A drone measures its height with an infrared sender and a receiver, side by side under its circuit board, 14.5 mm apart. Light that leaks across inside the body would spoil the reading. One of these parts goes round each lens.

- Lens: a dome of 4.5 mm diameter, reaching 3.8 mm below the board.
- Window in the belly cover: 6.0 mm diameter. The cover's inner face is 3.4 mm below the board and its outer face 4.6 mm.
- Nothing may stand out past the cover's outer face.
- It goes on by hand after soldering and must stay there while the cover is fitted, without glue.
- The cover's window may be slightly off centre.
- One million a year.

The leak has to be closed from the board to the window, round a lens that may not sit quite true to the cover. A soft black tube does that, injection moulded in TPE.

The bore is 4.2 mm, so it stretches over the 4.5 mm dome by 0.3 mm. Usual tolerances of about 0.1 mm each on tube and lens leave at least 0.1 mm of that stretch, and the tube needs no glue. A 4.42 mm bore would stretch by only 0.08 mm. The same tolerances can use that up, and a loose tube can drop 2.5 mm, until its flange meets the cover. Its tip then stands 2.3 mm out past the cover's outer face, and light leaks across at the board. The bore opens slightly at both ends: at the board end it starts easily over the lens, and at the far end it stays out of the beam.

The outside is 5.9 mm and tapers to 5.82 mm near the tip, to enter the 6 mm window. That leaves 0.09 mm all round. If the window is further off centre, a square edge would land on the cover before the soft wall could give. So the tip's outer edge has a chamfer, 0.25 mm across and 0.5 mm long, which leads it in up to about 0.3 mm off centre.

The tube is 4.4 mm long. It passes the lens by 0.6 mm and ends 0.2 mm inside the cover's outer face. A flange 7.1 mm across and 0.9 mm thick seats on the board and closes the light's way out there. The mould parts at that flange, with one pin for the bore.

The model, in build123d:

```python
"""Infrared sleeve."""

from functools import cache
from build123d import *

BELLY = [(12.8, 15.87, -37.2, 28.65), (11.8, 15.75, -36.85, 28.5), (10.8, 15.4, -35.9, 28.1), (9.4, 14.7, -33.5, 27.0), (7.8, 13.5, -29.6, 24.6)]
BELLY_TOP = BELLY[0][0]
BOSS_Z = BELLY_TOP
SENSOR_D = 6
BOARD_Z = BOSS_Z
LENS_DOME_D = 4.5
SLEEVE_Z = 8.4


@cache
def make_infrared_sleeve():
    """A black tube round each infrared lens keeps the sender's light from the receiver. z = 0 is the board's underside; +z points down to the window."""
    high, bore, outer = BOARD_Z - SLEEVE_Z, LENS_DOME_D / 2 - 0.15, SENSOR_D / 2 - 0.05  # the bore stretches over the lens
    with BuildPart() as sleeve:
        with BuildSketch(Plane.XZ):
            # A chamfer leads the tip into the cover's window
            Polygon((bore + 0.31, 0), (outer + 0.6, 0), (outer + 0.6, 0.9), (outer, 0.9), (outer - 0.04, high - 0.5), (outer - 0.29, high), (bore + 0.36, high), (bore, high - 1), (bore, 0.3), align=None)
        revolve(axis=Axis.Z)
    return sleeve.part


result = make_infrared_sleeve()
```
